The plant's heated gas line joins a reactor's ring main at one point, and the main's open end needs a fitting there that ends the tube tightly and offers a standard 1/2 inch male face seal with 7/8-14 thread, six a year. The main is a 316L tube, 25.4 mm outside with a wall of 1.6 mm; the plant's fitter tightens a union nut on the other end, and that torque must not reach the thin tube. Hydrogen with chlorosilane passes at 70 °C and up to 1.47 bar, after the line has been pumped below 0.1 mbar.

A metal face seal and a welded joint leave no rubber in the chlorosilane and hold vacuum as well as pressure. I make tube end and seal in one piece, so there is a single weld. It is 316L like the main, and is turned from bar, as six a year justify nothing else.

A 22.0 mm spigot, 3 mm long, enters the tube's 22.2 mm bore and centres the piece. Behind it the fitting has the tube's own 25.4 mm diameter, so the weld joins equal edges.

A hexagon of 24 mm across flats and 9 mm long stands between weld and thread. A second spanner on it takes the union nut's torque before it reaches the 1.6 mm wall.

The outer end follows the standard: thread, nose and a round bead of 14.5 mm diameter that presses into the gasket. The through bore is 10.2 mm. From the tube's end to the bead's tip the fitting measures 36 mm.

The model, in CadQuery:

```python
"""Gas inlet."""

import math
import cadquery as cq

FACE_SEAL_12 = 22.23
INLET_L = 36
PLUG_Z = (-3, 4)
# lengths count from the bead's tip
SEAL_BORE = 10.2
SEAL_BEAD = 14.5
SEAL_NOSE = 19.4
SEAL_NOSE_L = 5
SEAL_SHANK_L = 19
SEAL_FLATS = 24
BEAD_T = 0.4
BEAD_R = 0.8
THREAD_RELIEF = 2.5
SEAL_HEXAGON_T = 9
MAIN_D = 25.4
GAS_WALL = 1.6


def cylinder(d, z0, z1):
    return cq.Workplane("XY", origin=(0, 0, z0)).circle(d / 2).extrude(z1 - z0)


def hexagon(flats, z0, z1):
    corners = flats / math.cos(math.pi / 6)
    return cq.Workplane("XY", origin=(0, 0, z0)).polygon(6, corners).extrude(z1 - z0)


def face_seal(z, start):
    """A male face seal with its round bead's tip at z, on a stem as wide as its hexagon."""
    neck = z - SEAL_SHANK_L
    thread = cylinder(FACE_SEAL_12, neck + THREAD_RELIEF, z - SEAL_NOSE_L).faces(">Z").edges().chamfer(0.7)
    bead = (
        cq.Workplane("XZ")
        .moveTo(SEAL_BEAD / 2, z - BEAD_R)
        .circle(BEAD_R)
        .revolve(360, (0, 0, 0), (0, 1, 0))
    )
    return (
        cylinder(SEAL_NOSE, start, z - BEAD_T)
        .union(thread)
        .union(hexagon(SEAL_FLATS, neck - SEAL_HEXAGON_T, neck))
        .union(cylinder(1.2 * SEAL_FLATS, start, neck - SEAL_HEXAGON_T))
        .union(bead)
    )


def weld_plug(d, wall):
    spigot, (tip, top) = d - 2 * wall - 0.2, PLUG_Z
    return cylinder(spigot, tip, 0).faces("<Z").edges().chamfer(0.5).union(cylinder(d, 0, top))


inlet = (
    weld_plug(MAIN_D, GAS_WALL)
    .union(face_seal(INLET_L, PLUG_Z[1] - 1))  # face seal 1/2 male
    .cut(cylinder(SEAL_BORE, PLUG_Z[0] - 1, INLET_L + 1))
)

result = inlet
```
